At the root of a robot thumb, a rope passes round the joint and bends it. I need the roller it runs on, which also has to keep the joint's return spring centred.

Let z run along the joint's axis, with the rope's middle at z = 0. The roller turns freely on a bronze bush of 4.03 mm outside diameter. The rope is 0.8 mm thick, pulls up to 235 N and moves about 11 mm per grasp. It must give the joint 0.9 N m for the thumb's grip, plus 16 N mm for the spring and some friction. The casting round it has walls at z = -0.8 and 3.25, and room for the rope out to a radius of 5.9 mm. The spring's coils lie between z = 0.6 and 3.14. They are 8 mm across inside with the thumb open and tighten to 7.75 when it closes.

100,000 grasps, grease in the bore, no lubricant on the rope. One per hand, 3,000 a year.

The torque sets the radius. 916 N mm from 235 N needs 3.9 mm before friction, and the casting allows 5.5 mm to the rope's middle. I take 5.3 mm, which gives 1.25 N m and leaves about a quarter for friction.

The roller is turned from 7075-T6 bar and hard-anodised, because a dry rope under load would wear bare aluminium. A full-radius tool plunges the groove at 0.5 mm radius, a little wider than the rope, so the rope lies round and isn't pinched. The rim is 1.2 mm wide and rises only 0.3 mm beside the rope, enough to guide it in that narrow room.

A hub 7.2 mm across runs from the rim to z = 3.15, under all the spring's coils. The closed spring is still about 0.5 mm wider inside, so it never grips. The 4.1 mm bore runs the full 3.8 mm length, which keeps the roller from tilting under a pull near one end.

CAD program (OpenSCAD, mm):

```openscad
// Thumb roller.

$fn = 96;

LEAD = 0.3;
THUMB_ROLLER = [5.3, -0.75, 7.2];
ROLLER_BORE = 4.1;
ROLLER_W = 1.2;
ROLLER_GROOVE = 0.3;
GROOVE_R = 0.5;
ROLLER_END = 2.4;
ROPE_D = 0.8;

// Corners [radius, z] from the rim's free side to the end of the hub; the rope runs at z = 0.
function roller_profile(roller) =
    let (
        rope_r = roller[0], x = roller[1], hub_d = roller[2],
        rim = rope_r - ROPE_D / 2 + ROLLER_GROOVE,
        hub = GROOVE_R + 0.05
    )
    [[rim, hub - ROLLER_W], [rim, hub], [hub_d / 2, hub], [hub_d / 2, ROLLER_END - x]];

module roller(roller) {
    profile = roller_profile(roller);
    bottom = profile[0][1];
    top = profile[len(profile) - 1][1];

    rotate_extrude()
        difference() {
            polygon(concat(
                [[ROLLER_BORE / 2, bottom]],
                profile,
                // lead-in of the bore
                [[ROLLER_BORE / 2 + LEAD, top], [ROLLER_BORE / 2, top - LEAD]]
            ));
            // rope groove
            translate([roller[0] - ROPE_D / 2 + GROOVE_R, 0])
                circle(GROOVE_R);
        }
}

roller(THUMB_ROLLER);
```
